This thumb latch sets the leg length of a wearable seat. Datum: 0.3 mm behind the inner leg's rear face, on the latch's axis; depths run forward into the leg.

- The leg's pocket is 17.2 wide × 13.2 mm high at its floor, 20.9 mm deep, with 0.6° draft. Each side has a ledge 12.5 mm deep, facing forward and undercut 20°.
- The outer tube's wall starts 1.3 to 2.3 mm behind the datum and ends 5.4 to 5.9 mm behind it. Its windows are 18.6 × 13.6 mm; their upper faces rise outward by 5°.
- It goes in through a window once the leg is in the tube, and must then stay in the leg.
- It carries a steel pin, 8 mm × 19 mm, flush with its inner end, which houses a spring of 4 to 9 N. The pin is parallel over its outer 6 mm, then widens by 0.6° a side to 8.3 mm at its inner end.
- Load: 893 N upward against the window. Load must never push it in.
- Wet, muddy hands; 40,000 a year.

Load must not release the latch, so the top of its nose is undercut by 7°. Weight then draws it outward, against a window face that slopes the same way. At the worst window the nose bears on about 3.1 × 14 mm: 893 / 43 = 21 MPa, within reach of acetal, which also slides without grease.

The nose stands 6.7 mm out, with a crown for the thumb. Pressing it 5.9 mm brings it to the pocket's floor and leaves 0.5 mm to the tube's wall at the tightest window.

Two side arms, 1.5 mm thick, keep it in the leg. Their barbs flex in by about 0.5 mm on the way, roughly 1% strain over 11 mm, into gaps of 1.3 mm. The barbs are undercut by 20° like the ledges, so the spring's throw pulls them together even when wet.

The steel pin's seat reaches 4 mm out into the nose, which puts steel across the shear gap. The mould parts at mid-height, so arms and barbs need no slides.

The model, in CadQuery:

```python
"""Release button. It is pushed in through a lock window until its barbs catch in the leg."""

import math
import cadquery as cq

DRAFT = 0.6
PLAY = 0.3                      # a side, between mouldings that slide
PRESS = 0.08                    # by which the steel pin is thicker than its seat
BUTTON_HEIGHT, NOSE_LENGTH, BUTTON_R = 13, 6.7, 1.5
BUTTON_WIDTH = 17
BUTTON_LENGTH = 15
NOSE_HOOK = 7
ARM_ROOT, ARM_T, ARM_HEIGHT, ARM_GAP = 1.5, 1.5, 8, 1.3         # the two arms that keep it in the leg
CATCH_X, CATCH_HEIGHT = 12.5, 0.7               # their barbs
CATCH_HOOK = 20                 # degrees by which barbs and ledges are undercut, so that they draw together when the button springs out
LOCK_PIN_D, LOCK_PIN_LENGTH, LOCK_PIN_LAND = 8, 19, 6


def tan(degrees):
    return math.tan(math.radians(degrees))


def cored(diameter, land, length, start):
    """A hole along x from start: parallel over its land, then drafted to a chamfered mouth."""
    r, mouth = diameter / 2, diameter / 2 + (length - land) * tan(DRAFT)
    return (
        cq.Workplane("XY", origin=(start, 0, 0))
        .polyline([(0, 0), (0, r), (land, r), (length - 0.4, mouth), (length, mouth + 0.4), (length, 0)])
        .close()
        .revolve(360, (0, 0, 0), (1, 0, 0))
    )


def on_catch(y):
    """A point of the hooked face on which a barb meets its ledge, in the button's plan."""
    return CATCH_X + (BUTTON_WIDTH / 2 + CATCH_HEIGHT + PLAY - y) * tan(CATCH_HOOK), y


top, half, core = BUTTON_HEIGHT / 2, BUTTON_WIDTH / 2, BUTTON_WIDTH / 2 - ARM_T - ARM_GAP

# A bar whose sides lean in both ways from z = 0
edge = half - top * tan(DRAFT)
bar = (
    cq.Workplane("YZ")
    .polyline([(-edge, -top), (edge, -top), (half, 0), (edge, top), (-edge, top), (-half, 0)])
    .close()
    .extrude(BUTTON_LENGTH + 1, both=True)
    .edges("|X and (>Z or <Z)")
    .fillet(BUTTON_R)
)

# Side view: the hooked load face on top of the nose, the crown for the thumb, and a lead-in below
neck, brow, tail = -0.6, 1.3 - NOSE_LENGTH, BUTTON_LENGTH - top * tan(DRAFT)
hook = [(0.6, top + 0.2), (neck, top - (neck - brow) * tan(NOSE_HOOK)), (brow, top)]
nose = [(0.3 - NOSE_LENGTH, top - 0.8), (-NOSE_LENGTH, 0), (0.3 - NOSE_LENGTH, 1 - top), (2.5 - NOSE_LENGTH, -top - 0.2)]
side_view = (
    cq.Workplane("XZ")
    .polyline([*hook, *nose, (tail, -top - 0.2), (BUTTON_LENGTH, 0), (tail, top + 0.2)])
    .close()
    .extrude(BUTTON_WIDTH, both=True)
    .edges("<X")
    .fillet(40)
)

# Arms with their barbs, and the seat of the lock pin
gap = cq.Sketch().rect(BUTTON_LENGTH, ARM_GAP).vertices().fillet(0.6)
gaps = (
    cq.Workplane("XY")
    .pushPoints([(ARM_ROOT + BUTTON_LENGTH / 2, side * (core + ARM_GAP / 2)) for side in (-1, 1)])
    .placeSketch(gap)
    .extrude(top + 1, both=True, taper=-DRAFT)
)
reliefs = (
    cq.Workplane("XY")
    .pushPoints([
        (ARM_ROOT + 0.6 + BUTTON_LENGTH / 2, side * (core + 3.3), way * (ARM_HEIGHT + top) / 2)
        for side in (-1, 1) for way in (-1, 1)
    ])
    .box(BUTTON_LENGTH, 6, top)
)
crest = on_catch(half + CATCH_HEIGHT)
barb = (
    cq.Workplane("XY")
    .polyline([on_catch(half - 0.5), crest, (crest[0] + 0.4, crest[1]), (tail - 0.1, half - 0.1), (tail - 0.1, half - 0.5)])
    .close()
    .extrude(ARM_HEIGHT / 2 - 1, both=True)
)
seat = cored(LOCK_PIN_D - PRESS, LOCK_PIN_LAND, LOCK_PIN_LENGTH, BUTTON_LENGTH - LOCK_PIN_LENGTH)

result = (
    bar.intersect(side_view)
    .cut(gaps)
    .cut(reliefs)
    .union(barb)
    .union(barb.mirror("XZ"))
    .cut(seat)
)
```
